The servo's chassis. Datum: centre of the servo's base, z up, x lengthwise; sizes in mm. It passes a 23.5 x 9.5 opening. Covers meet it at z 7.65 and 17.8, clamped by four 1 mm screws at x ±10.55, y ±3.55.

On y 0:
- motor 8 x 10 x 12, x -5.83, top z 13.15, with a 3 x 0.5 boss on it; its 2.6 pinion reaches z 15.3
- pins within 0.02: 0.8 at x -7.03, foot z 15.75; 1.0 at x -2.83 and 1.83, feet z 13.5; gears rest at z 17.1, 14.7, 16.5
- at x 6.9, a 6 x 2.5 bearing from z 13.3, and a 7.2 x 7 potentiometer, top z 12.6, with a 4.6 x 0.4 pilot on it

A 10.5 x 7.1 x 0.6 board lies at x 5.3, z 7.65. Stop the output's lug (2 wide, radius 3.85, z 16.45 to 18.95) 90 degrees either side of +x, at 0.216 N m. Pinch three 1 mm lead cores lying on z 2.75 at the +x end. 60,000 yearly.

Most of the servo is located from this one piece, so I mould it in PA6, cored from both ends with 0.5 degree draft. The three pin sockets and the bearing's seat are formed by the same half of the mould; that is how they can hold 0.02 mm.

The outside is 23.17 x 9.17 mm. The motor pocket leaves walls of 0.49 mm beside the flats. The first pin stands over the motor, so its boss forms a hood above the pinion, with 0.3 mm between the pinion's room and the socket's floor.

Two stop blocks grow from the bearing's platform and the side walls. The lug touches each on 0.75 x 2.35 mm at a radius of 3.34 mm: 216 / 3.34 = 65 N, or 37 MPa. Damp nylon has little to spare there, so I'll test it.

A tongue reaches down to z 3.6 and leaves 0.85 mm for the lead's 1 mm cores. Ledges and ribs stop the board from above.

The part in CadQuery (millimetres):

```python
"""Middle case."""

import math
import cadquery as cq

LENGTH, WIDTH, CORNER_R, EDGE_R = 23.17, 9.17, 0.6, 0.2
LOWER_SEAM = 7.65
UPPER_SEAM = 17.8
DRAFT = 0.5
SLOT_W, SLOT_FLOOR_W, SLOT_FLOOR, TONGUE_PLAY = 3.7, 3.3, 2.75, 0.1
WALL = 0.85
MIDDLE_WALL = 0.95
INNER_WALL = 0.7
LIP_T, LIP_H, LIP_L, LIP_Y, LIP_PLAY, LOWER_LIP_X, LOWER_LIP_L = 0.6, 0.6, 2.4, 3.9, 0.03, -0.85, 1.5
LEAD_IN, SEAT_LEAD_IN, PIN_LEAD_IN = 0.15, 0.3, 0.1
PRESS_FIT = 0.04
PIN_FIT = 0.01
PILOT_FIT = 0.04
SLIP_FIT = 0.1
FLOAT_FIT = 0.2
SCREW_X = 10.55
SCREW_Y = 3.55
HEAD_H = 0.65
SCREW_HOLE_D = 1.1
POST_R = 1.05
NOTCH_WALL = 0.45  # the bottom cover's thickness over the screw heads
OUTPUT_X = 6.9
LUG_W = 2.0
LUG_R = 3.85
STOP_X = 3.7
STOP_Y = 2.7
STAGES = [
    # module, pinion's teeth, wheel's teeth, pinion's shift in modules, backlash, face width
    (0.2, 9, 21, 0.3, 0.03, 0.6),
    (0.2, 9, 33, 0.3, 0.03, 0.8),
    (0.2, 10, 32, 0.25, 0.03, 1.4),
    (0.3, 8, 23, 0.3, 0.025, 2.3),
    (0.35, 8, 21, 0.2, 0.02, 4.15),
]
ADDENDUM = 0.95
WHEEL_GAP = 0.15
TIP_GAP = 0.1
THRUST_GAP = 0.05
END_PLAY = 0.1
HUB_RECESS_H = 1.6
CENTRES = [module * (pinion + wheel) / 2 for module, pinion, wheel, *_ in STAGES]
FACES = [face for *_, face in STAGES]
MOTOR_D = 10
MOTOR_FLATS = 8
MOTOR_L = 12
FRONT_BOSS_D = 3.0
PINION_L = 1.55
PINION_HUB_D = 2.6
STEP_Z = HEAD_H + NOTCH_WALL
MOTOR_Z = STEP_Z + THRUST_GAP
DECK_Z, DECK_T, PLATFORM_X, SENSOR_ROOM_X = MOTOR_Z + MOTOR_L, 0.8, 3.1, -0.5
PIN_C_X = OUTPUT_X - CENTRES[4]
PIN_B_X = PIN_C_X - CENTRES[3]
PIN_A_X = PIN_B_X - CENTRES[2]
MOTOR_X = PIN_B_X - CENTRES[0]
SHORT_PIN_D, SHORT_PIN_L, LONG_PIN_D, LONG_PIN_L = 0.8, 9.8, 1.0, 11.8
PIN_BOSS_D, SOCKET_FLOOR, PIN_B_SEAT = 2.5, 0.35, 1.15
LONG_PIN_Z, SHORT_PIN_Z = DECK_Z + SOCKET_FLOOR, 15.75
PINS = [(PIN_A_X, SHORT_PIN_Z, SHORT_PIN_D, SHORT_PIN_L), *[(x, LONG_PIN_Z, LONG_PIN_D, LONG_PIN_L) for x in (PIN_B_X, PIN_C_X)]]
FIRST_Z = LONG_PIN_Z + PIN_B_SEAT + THRUST_GAP
SECOND_Z = FIRST_Z + FACES[0] + WHEEL_GAP + THRUST_GAP
FOURTH_Z = SECOND_Z + FACES[1] + WHEEL_GAP + THRUST_GAP
OUTPUT_Z = FOURTH_Z + FACES[3] + WHEEL_GAP
PINION_Z = FIRST_Z + FACES[0] - PINION_L
LOWER_BEARING = (2, 6, 2.5)
PLATFORM_Z = FOURTH_Z - WHEEL_GAP - THRUST_GAP
VESTIGE_H = 0.5
LOWER_BEARING_Z = PLATFORM_Z - VESTIGE_H - LOWER_BEARING[2]
POT_PILOT_D = 4.6
POT_Z = 12.6
BOARD_X = 5.3
BOARD_L = 10.5
BOARD_T = 0.6
BOARD_CORNER = 1.6
LEDGE_Z, LEDGE_R, RIB_XS, RIB_T, RIB_Y = LOWER_SEAM + BOARD_T + END_PLAY, 1.65, (1.0, 8.0), 0.8, 3.05
CORE_D = 1.0
CORE_PINCH = 0.15
SCREWS = [(sx * SCREW_X, sy * SCREW_Y) for sx in (1, -1) for sy in (-1, 1)]
SIDES = (-1, 1)


def lean(height, angle=DRAFT):
    """How far a drafted wall moves over that height."""
    return height * math.tan(math.radians(angle))


SEAM_L, SEAM_W = (size - 2 * lean(UPPER_SEAM - LOWER_SEAM) for size in (LENGTH, WIDTH))


def level(z, x=0.0):
    return cq.Workplane("XY", origin=(x, 0, z))


def cone(bottom_r, top_r, height, x, y, z):
    """An upright cone that stands on z."""
    return cq.Solid.makeCone(bottom_r, top_r, height, cq.Vector(x, y, z))


def tip_radius(stage):
    """Of that stage's wheel."""
    module, _, teeth, shift, *_ = STAGES[stage]
    return module * (teeth / 2 + ADDENDUM - shift)


def motor_outline(plane, play=0.0):
    radius, flat = (MOTOR_D + play) / 2, (MOTOR_FLATS + play) / 2
    chord = math.sqrt(radius**2 - flat**2)
    return (
        plane.moveTo(-chord, -flat)
        .lineTo(chord, -flat)
        .threePointArc((radius, 0), (chord, flat))
        .lineTo(-chord, flat)
        .threePointArc((-radius, 0), (-chord, -flat))
        .close()
    )


def slot_outline(play, bottom):
    """The cable slot on the end face, from the seam down to bottom."""
    half = (SLOT_FLOOR_W + (SLOT_W - SLOT_FLOOR_W) * (bottom - SLOT_FLOOR) / (LOWER_SEAM - SLOT_FLOOR)) / 2 - play
    points = [(-half, bottom), (half, bottom), (SLOT_W / 2 - play, LOWER_SEAM), (play - SLOT_W / 2, LOWER_SEAM)]
    return cq.Workplane("YZ").polyline(points).close()


def room(length, width, wall, mouth, end):
    """The inside of a case part of that outer size, drafted from its mouth, with a screw post in each corner."""
    depth = abs(end - mouth)
    radii = (POST_R, POST_R + lean(depth)) if end > mouth else (POST_R + lean(depth), POST_R)
    inside = level(mouth).rect(length - 2 * wall, width - 2 * wall).extrude(end - mouth, taper=DRAFT)
    for x, y in SCREWS:
        inside = inside.cut(cone(*radii, depth, x, y, min(mouth, end)))
    return inside


well_z, depth = DECK_Z + DECK_T, DECK_Z - LOWER_SEAM
pocket_play = SLIP_FIT + 2 * lean(depth)
seat_r, boss_r = (LOWER_BEARING[1] - PRESS_FIT) / 2, PIN_BOSS_D / 2
# The face of each gear that rests on its pin's boss
faces = (SECOND_Z + HUB_RECESS_H, FIRST_Z, FOURTH_Z)

outline = cq.Sketch().rect(LENGTH, WIDTH).vertices().fillet(CORNER_R)
case = level(LOWER_SEAM).placeSketch(outline).extrude(UPPER_SEAM - LOWER_SEAM, taper=DRAFT)

# Tongue that closes the cable slot and pinches the lead
tongue_end = SLOT_FLOOR + CORE_D - CORE_PINCH
outer, inner, shift = LENGTH / 2, LENGTH / 2 - MIDDLE_WALL, lean(LOWER_SEAM - tongue_end)
tongue = (
    cq.Workplane("XZ")
    .polyline([(inner, LOWER_SEAM), (inner + shift, tongue_end), (outer - shift, tongue_end), (outer, LOWER_SEAM)])
    .close()
    .extrude(SLOT_W, both=True)
    .intersect(slot_outline(TONGUE_PLAY, tongue_end).extrude(LENGTH))
)
case = case.union(tongue)

# Motor pocket
case = case.cut(motor_outline(level(LOWER_SEAM, MOTOR_X), pocket_play).extrude(depth, taper=DRAFT))

# Room for the potentiometer, behind a curved wall
wall_r = (MOTOR_D + pocket_play) / 2 + INNER_WALL
sensor_room = room(LENGTH, WIDTH, MIDDLE_WALL, LOWER_SEAM, DECK_Z).cut(
    cone(wall_r, wall_r + lean(depth), depth, MOTOR_X, 0, LOWER_SEAM)
)
sensor_room = sensor_room.cut(
    cq.Workplane("XZ")
    .polyline([(-LENGTH, LOWER_SEAM), (SENSOR_ROOM_X, LOWER_SEAM), (SENSOR_ROOM_X + lean(depth), DECK_Z), (-LENGTH, DECK_Z)])
    .close()
    .extrude(WIDTH, both=True)
)
# It leaves a pad for the potentiometer, and two corner ledges and two ribs that stop the board
sensor_room = sensor_room.cut(level(POT_Z, PLATFORM_X + LENGTH / 2).rect(LENGTH, WIDTH).extrude(depth))
for side in SIDES:
    sensor_room = sensor_room.cut(cone(LEDGE_R, LEDGE_R + lean(depth), depth, SCREW_X, side * SCREW_Y, LEDGE_Z))
sensor_room = sensor_room.cut(
    level(DECK_Z)
    .pushPoints([(RIB_XS[0] + RIB_T / 2 - LIP_L / 2, side * WIDTH / 2) for side in SIDES])
    .rect(LIP_L, WIDTH - 2 * RIB_Y)
    .extrude(LEDGE_Z - DECK_Z, taper=DRAFT)
)
case = case.cut(sensor_room)

# Lead-in for the board
case = case.cut(
    level(LOWER_SEAM, BOARD_X)
    .rect(BOARD_L - 2 * BOARD_CORNER, WIDTH - 2 * (MIDDLE_WALL - LEAD_IN))
    .extrude(2 * LEAD_IN, taper=45)
)

# Gear well, which leaves a platform for the bearing and a rib to pin C
rib_r = (PIN_BOSS_D + EDGE_R) / 2
platform = (
    level(well_z)
    .moveTo(PLATFORM_X, rib_r)
    .lineTo(PIN_C_X, rib_r)
    .threePointArc((PIN_C_X - rib_r, 0), (PIN_C_X, -rib_r))
    .lineTo(PLATFORM_X, -rib_r)
    .lineTo(PLATFORM_X, -WIDTH / 2)
    .lineTo(PLATFORM_X + LENGTH, -WIDTH / 2)
    .lineTo(PLATFORM_X + LENGTH, WIDTH / 2)
    .lineTo(PLATFORM_X, WIDTH / 2)
    .close()
    .extrude(PLATFORM_Z - well_z, taper=DRAFT)
)
case = case.cut(room(SEAM_L, SEAM_W, WALL, UPPER_SEAM, well_z).cut(platform))

# Reliefs in the walls for the fourth wheel and the output's lug
for x, radius in ((PIN_C_X, tip_radius(3) + TIP_GAP), (OUTPUT_X, LUG_R + TIP_GAP)):
    case = case.cut(cone(radius, radius + lean(UPPER_SEAM - PLATFORM_Z), UPPER_SEAM - PLATFORM_Z, x, 0, PLATFORM_Z))

# Thrust bosses and the pins' blind sockets; one half of the mould forms them with the bearing's seat, and must place them to 0.02
for (x, foot, diameter, _), face in zip(PINS, faces):
    top, socket_r = face - THRUST_GAP, (diameter - PIN_FIT) / 2
    case = (
        case.union(cq.Workplane(obj=cone(boss_r + lean(top - well_z), boss_r, top - well_z, x, 0, well_z)))
        .cut(level(foot, x).circle(socket_r).extrude(top - foot))
        .cut(cone(socket_r, socket_r + PIN_LEAD_IN, PIN_LEAD_IN, x, 0, top - PIN_LEAD_IN))
    )

# Pilot for the motor's boss, and room for its pinion under the boss of pin A
case = case.cut(level(DECK_Z, MOTOR_X).circle((FRONT_BOSS_D + PILOT_FIT) / 2).extrude(DECK_T))
case = case.cut(
    level(DECK_Z, MOTOR_X).circle(PINION_HUB_D / 2 + TIP_GAP).extrude(PINION_Z + PINION_L + WHEEL_GAP - DECK_Z)
)

# Bearing seat, and under it the bore in which the potentiometer's pilot floats
case = (
    case.cut(level(LOWER_BEARING_Z, OUTPUT_X).circle(seat_r).extrude(PLATFORM_Z - LOWER_BEARING_Z))
    .cut(cone(seat_r, seat_r + SEAT_LEAD_IN / 3, SEAT_LEAD_IN, OUTPUT_X, 0, PLATFORM_Z - SEAT_LEAD_IN))
    .cut(level(POT_Z, OUTPUT_X).circle((POT_PILOT_D + FLOAT_FIT) / 2).extrude(PLATFORM_Z - POT_Z))
)

# Stop blocks for the output's lug: they grow from the platform and the side walls, and their tops enter the top case
stop_l, stop_h = OUTPUT_X - LUG_W / 2 - STOP_X, OUTPUT_Z - WHEEL_GAP - PLATFORM_Z
stops = (
    level(PLATFORM_Z, STOP_X + stop_l / 2)
    .rect(stop_l, 2 * LIP_Y)
    .extrude(stop_h)
    .cut(level(PLATFORM_Z, OUTPUT_X).circle(seat_r + WHEEL_GAP).extrude(stop_h))
    .cut(level(PLATFORM_Z, PIN_C_X).circle(tip_radius(3) + WHEEL_GAP).extrude(stop_h))
    .cut(level(PLATFORM_Z).rect(LENGTH, 2 * STOP_Y).extrude(stop_h))
)
case = case.union(stops)

# Lips that locate the top case
flare = 2 * lean(UPPER_SEAM - well_z)
lips = (
    level(well_z)
    .pushPoints([(PIN_B_X, side * (LIP_Y - LIP_T / 2)) for side in SIDES])
    .rect(LIP_L + flare, LIP_T + flare)
    .extrude(UPPER_SEAM + LIP_H - well_z, taper=DRAFT)
    .faces(">Z")
    .edges()
    .chamfer(LEAD_IN)
)
case = case.union(lips)

# Lips that locate the bottom cover
lip_y = WIDTH / 2 - WALL - LIP_PLAY - LIP_T / 2
lips = (
    level(DECK_Z)
    .pushPoints([(LOWER_LIP_X, side * lip_y) for side in SIDES])
    .rect(LOWER_LIP_L, LIP_T + 2 * lean(depth))
    .extrude(-depth - LIP_H, taper=DRAFT)
    .faces("<Z")
    .edges()
    .chamfer(LEAD_IN)
)
case = case.union(lips)

# The screws' passages
case = case.cut(level(LOWER_SEAM).pushPoints(SCREWS).circle(SCREW_HOLE_D / 2).extrude(UPPER_SEAM - LOWER_SEAM))

result = case
```
